Seven conveyor rollers turn on fixed axles, and this part holds the axles' ends on one side of the deck. Positions: y from mid-length, z from the floor.

The axle centres are at z 504, the first at y -400 and the others every 152.4 behind it. Each end is 20 in diameter with a flat on its underside, 7.5 below the centre and 13 wide. Rollers must lift out upward without taking the frame apart. A keeper strip goes on from inside afterwards, with M5 screws midway between the axles at z 524.

Outside lies a channel-shaped beam, open toward this part, 1184 long, from z 400 to 533.35; the two are welded together. Two cross beams, 101.6 wide and 44.5 high, butt against the inner face at y ±265, standing on z 400.

In the worst moment a full pallet rests on one roller and puts 4 kN on one axle end. Two to a vehicle, 120 a year; damp air.

A flat plate does two jobs here: it closes the channel to a box, which stiffens the deck's side, and it carries the axles. It covers the channel's full height and length, 133 x 1184.

For lifting out, each axle gets a slot open at the top, 20.6 wide, with its bottom at z 496.5. The axle's flat sits on it and cannot turn. The slot's corners have a radius of 3, which leaves 14.6 of straight seat for the 13 mm flat.

The thickness follows from the seat: 4000 N on 13.2 x 3.42 mm is 89 MPa, which S235 bears. Under the slot 96 mm of plate remain. The six M5 holes for the keeper are tapped straight into the plate. Everything else comes off the laser in one cut.

The model, in CadQuery:

```python
"""Axle rail."""

import cadquery as cq

STOUT = 3.42
PIVOT_Y = -280
NECK_TOP = 400
BEAM_H = 133.35
BEAM_TOP = NECK_TOP + BEAM_H
BEAM_END = 592
CHAIN_PITCH = 12.7
ROLLER_LINKS = 12
FRONT_ROLLER_Y, ROLLER_PITCH, ROLLER_COUNT = PIVOT_Y - 120, ROLLER_LINKS * CHAIN_PITCH, 7
ROLLER_Y = [FRONT_ROLLER_Y + k * ROLLER_PITCH for k in range(ROLLER_COUNT)]
ROLLER_Z = 504
ROLLER_BEARING = (20, 42, 12)
AXLE_FLAT = 2.5
AXLE_RAIL_T, AXLE_SLOT = STOUT, 20.6
INFILL_Y = [y + ROLLER_PITCH / 2 for y in ROLLER_Y[:-1]]
AXLE_KEEPER_SCREWS = [(y, ROLLER_Z + 20) for y in INFILL_Y]

AXLE_SEAT_Z = ROLLER_Z - ROLLER_BEARING[0] / 2 + AXLE_FLAT


def make_axle_rail():
    """The rollers drop into its slots."""
    slot_top = BEAM_TOP + 10
    slots = (
        cq.Workplane("YZ")
        .pushPoints([(y, (AXLE_SEAT_Z + slot_top) / 2) for y in ROLLER_Y])
        .rect(AXLE_SLOT, slot_top - AXLE_SEAT_Z)
        .extrude(AXLE_RAIL_T)
        .edges("|X")
        .fillet(3)
    )
    return (
        cq.Workplane("YZ")
        .moveTo(0, (NECK_TOP + BEAM_TOP) / 2)
        .rect(2 * BEAM_END, BEAM_H)
        .pushPoints(AXLE_KEEPER_SCREWS)
        .circle(5 / 2)
        .extrude(AXLE_RAIL_T)
        .cut(slots)
    )


result = make_axle_rail()
```
